When a robot's shoulder overruns its range, a hardened stud under the arm hits the base. A sacrificial block must stop it there.

- Datum: the stud's centre at first touch, with x pointing into the block. The stud is 10 mm in diameter, so contact is at x = 5. It moves in at up to 10° to x.
- The block sits in an open-fronted pocket in the base's 14 mm deck, flush with the top. The pocket may be up to 11 mm deep, 26 mm wide and 25 mm long, and is milled with a 12 mm cutter.
- The stud overlaps the top 8.5 mm of the block.
- Absorb 200 J within 11 mm of travel, at no more than 25 kN.
- It is replaced after a hit, without machining the base.
- It is wiped daily with cleaning agents.
- 1,200 a year, plus spares.

The block has to yield steadily, not spring back, so I use soft aluminium, 1050-H14. It gives way under the stud at about 260 MPa.

At 10 mm stud width and 8.5 mm overlap the force is 260 × 10 × 8.5 = 22 kN, below the 25 kN limit. Absorbing 200 J then takes 200 / 22 = 9 mm, and a little more while the round stud beds in.

The block is 18 mm long, which leaves about 8 mm of metal behind the stud at the end. It is 20 mm wide, so 5 mm stands on each side of the stud at first touch, and over 3 mm at the end of its slanting path. At 10 mm thick it reaches below the stud's tip.

The two rear corners have a 6 mm radius to match the pocket cutter. The front corners stay square, since the pocket is open there. A plain flat outline suits laser cutting from 10 mm plate. Paint protects it from the cleaning agents, and glue lets it be replaced.

The model, in build123d:

```python
"""Base buffer."""

from build123d import *

BUFFER_T = 10
BUFFER_CORNER = 6
STUD_R = 5
BASE_BUFFER = (18, 20)  # length, width


def buffer_plan(size, front, grow=0, run_out=0):
    """A buffer whose face lies at x = front; with grow and run_out, its pocket."""
    with BuildSketch() as plan:
        with Locations((front - run_out, 0)):
            Rectangle(size[0] + run_out + grow, size[1] + 2 * grow, align=(Align.MIN, Align.CENTER))
        fillet(plan.vertices() if run_out else plan.vertices().group_by(Axis.X)[-1], BUFFER_CORNER)
    return plan.sketch


outline = buffer_plan(BASE_BUFFER, STUD_R)
thickness = BUFFER_T

with BuildPart() as piece:
    extrude(outline, amount=thickness, dir=(0, 0, 1))

result = piece.part
```
